Two thin ball bearings, 65 × 85 × 10, carry the spindle of a slow swivel. Your part keeps their outer rings apart and lets grease through to them.

Zero is the upper side of the lower bearing; the upper bearing starts at 80 mm. Both sit in an 85 mm bore. The side faces of the outer rings reach inwards to about 78 mm. A second spacer, 71 mm outside and 80 ±0.04 mm long, turns between the inner rings. A grease nipple enters through the housing wall at 8 mm height and 208°, and a vent for old grease at 15 mm and 166°. The housing may be turned on its seat, so don't rely on those angles.

The stack is clamped, and water thrust adds to that: 15 kN in all. We need 120 a year.

If the two spacers differ in length, the clamp sets the bearings against each other. This one is therefore also 80 ±0.04 mm. It is turned from 6061 tube, 84.85 mm outside, so it slides into the housing, and 79 mm inside, so it presses on the outer rings only.

Grease has to pass the wall whatever the angle of the nipple. A groove 5 mm wide runs round the outside at 8 mm, with four 3 mm holes inwards. A second groove at 72 mm, with its own four holes turned by 45°, leads old grease to the vent. A 59 mm land keeps the two apart, so fresh grease goes inwards first, then up between the spacers. With the second groove at 15 mm, level with the brief's vent, the grease would leave 65 mm short of the upper bearing, which would get none of it. At 72 mm it leaves 8 mm short, as near as the nipple is to the lower bearing. The space between the spacers holds about 60 cm³ from groove to groove, so it is packed with grease at assembly; left empty, it would swallow the first fillings.

The housing's designer is asked to move the vent in the wall up from 15 to 72 mm, at the same 166°. Left at 15 mm, it would open on the land and let no grease out.

The grooves leave 1.5 mm of wall. With the holes taken off, that is about 360 mm², and 15 kN gives 42 MPa, which 6061-T6 carries easily.

The part in FreeCAD (millimetres):

```python
"""Outer spacer. Lies between the outer rings; one groove and its holes lead the grease in, the other leads to the vent.

The brief's zero, the upper side of the lower bearing, is at z = 72 here.
"""

import FreeCAD as App
import Part
from FreeCAD import Vector

MAIN_BEARING = (65, 85, 10, 72)  # 61813
WEEP_D = 3
LIP_H = 6
BODY_D = 104
RING_STOP_D = 79
LOWER_Z, UPPER_Z = 62, 152  # the main bearings
GREASE_Z = 80
VENT_Z = 144  # close under the upper bearing, so fresh grease gets that far; the housing's vent has to move up to the same height
GREASE_GROOVE = (82, 5)
GREASE_HOLES = 4


def groove(d1, d2, z, width):
    """Ring of a groove between two diameters, centred on z."""
    base = Vector(0, 0, z - width / 2)
    return Part.makeCylinder(d2 / 2, width, base).cut(Part.makeCylinder(d1 / 2, width, base))


def rims(piece, *wanted):
    """The round edges (d, z) of a piece."""
    circles = [e for e in piece.Edges if isinstance(e.Curve, Part.Circle)]
    return [e for e in circles if any(abs(2 * e.Curve.Radius - d) < 0.2 and (e.Curve.Center - Vector(0, 0, z)).Length < 0.01 for d, z in wanted)]


def radial(d, z, count, start=0):
    """Places for holes or screws that go in from the diameter d."""
    outward = App.Placement(Vector(d / 2, 0, z), App.Rotation(Vector(0, 1, 0), 90))
    return [App.Placement(Vector(0, 0, 0), App.Rotation(Vector(0, 0, 1), start + 360 * k / count)) * outward for k in range(count)]


SPACER_HOLES = radial(GREASE_GROOVE[0], GREASE_Z, GREASE_HOLES) + radial(GREASE_GROOVE[0], VENT_Z, GREASE_HOLES, 45)


def sleeve(bore, outside, start, end):
    base = Vector(0, 0, start)
    ring = Part.makeCylinder(outside / 2, end - start, base).cut(Part.makeCylinder(bore / 2, end - start, base))
    return ring.makeChamfer(0.3, rims(ring, (bore, start), (bore, end)))


spacer = sleeve(RING_STOP_D, MAIN_BEARING[1] - 0.15, LOWER_Z + MAIN_BEARING[2], UPPER_Z)
for z in (GREASE_Z, VENT_Z):
    spacer = spacer.cut(groove(GREASE_GROOVE[0], BODY_D, z, GREASE_GROOVE[1]))
hole = Part.makeCylinder(WEEP_D / 2, LIP_H, Vector(0, 0, -LIP_H))
for place in SPACER_HOLES:
    spacer = spacer.cut(hole.transformed(place.toMatrix()))

result = spacer
Part.show(result)
```
